Where M5 cross rods pass the 3 mm acrylic sides of an underwater vehicle, nuts must be tightened hard without crushing or crazing the sheet, and this part takes their force in its place. It sits in a 7.3 mm hole, between a nut inside and a washer and nut outside, and it also traps a rubber washer, 7 mm bore, 12 mm outside and 2 mm thick, against the sheet's inner face, which should be squeezed by about 20%. Lake water, stainless rods and nuts, 240 pieces a year.

The nut force needs a metal path past the sheet, and only the rubber's force should reach the acrylic. That calls for a flanged sleeve, turned from 316 stainless to match the rods and nuts.

- The sleeve's length from the flange is the sheet's thickness at its hole plus the rubber at 1.6 mm: 4.6 mm for a sheet of 3 mm, which the program builds. When the nuts jam on the steel the rubber is squeezed by 20%, and more torque does not change that until the steel yields. Cast sheet sold as 3 mm can be 0.4 mm thicker or thinner, and a sleeve of 4.6 mm for every hole would then squeeze the rubber by 40% or not at all. So the sleeves are parted off 5.2 mm long, the sheet is measured at each hole, and each sleeve is faced for its own hole, to between 4.2 and 5 mm. Facing to within 0.05 mm keeps the squeeze between 17.5 and 22.5%.
- The sleeve is 7 mm outside, with 0.15 mm of room all round in its hole. The bore is 5.2 mm for the M5 rod.
- The flange is 12 mm across, like the rubber, and 1 mm thick.
- After its 0.2 mm chamfer the sleeve's end has 13 mm² of face, so each kilonewton from the nut presses with 77 MPa. Annealed 316 yields at about 205 MPa, which 2.7 kN reaches, and an M5 rod of grade A4-70 can be tightened to some 4.5 kN, or 350 MPa. The nuts are therefore tightened to 2 N m and no more: about 2 kN, or 154 MPa.
- Flange, sleeve and bore come from one chucking, with the flange foremost, so that the sleeve's end is the parted one. It is faced to length and chamfered in a second, with the flange held in a stepped collet.

The part in OpenSCAD (millimetres):

```openscad
// Rod bush. Its origin lies on the flange's face toward the sheet.

$fn = 96;

SHEET = 3;
BUSH_BORE = 5.2;
BUSH_D = 7;
BUSH_FLANGE = 12;
BUSH_FLANGE_T = 1;
BUSH_BREAK = 0.2;
CUSHION_T = 1.6;
BUSH_LONG = SHEET + CUSHION_T;  // for 3 mm of sheet; each is parted off at 5.2 and faced to the thickness measured at its hole plus CUSHION_T

module bush() {
    rotate_extrude()
        polygon([
            [BUSH_BORE / 2, -BUSH_FLANGE_T],
            [BUSH_FLANGE / 2 - BUSH_BREAK, -BUSH_FLANGE_T],
            [BUSH_FLANGE / 2, -BUSH_FLANGE_T + BUSH_BREAK],
            [BUSH_FLANGE / 2, 0],
            [BUSH_D / 2, 0],
            [BUSH_D / 2, BUSH_LONG - BUSH_BREAK],
            [BUSH_D / 2 - BUSH_BREAK, BUSH_LONG],
            [BUSH_BORE / 2, BUSH_LONG]
        ]);
}

bush();
```
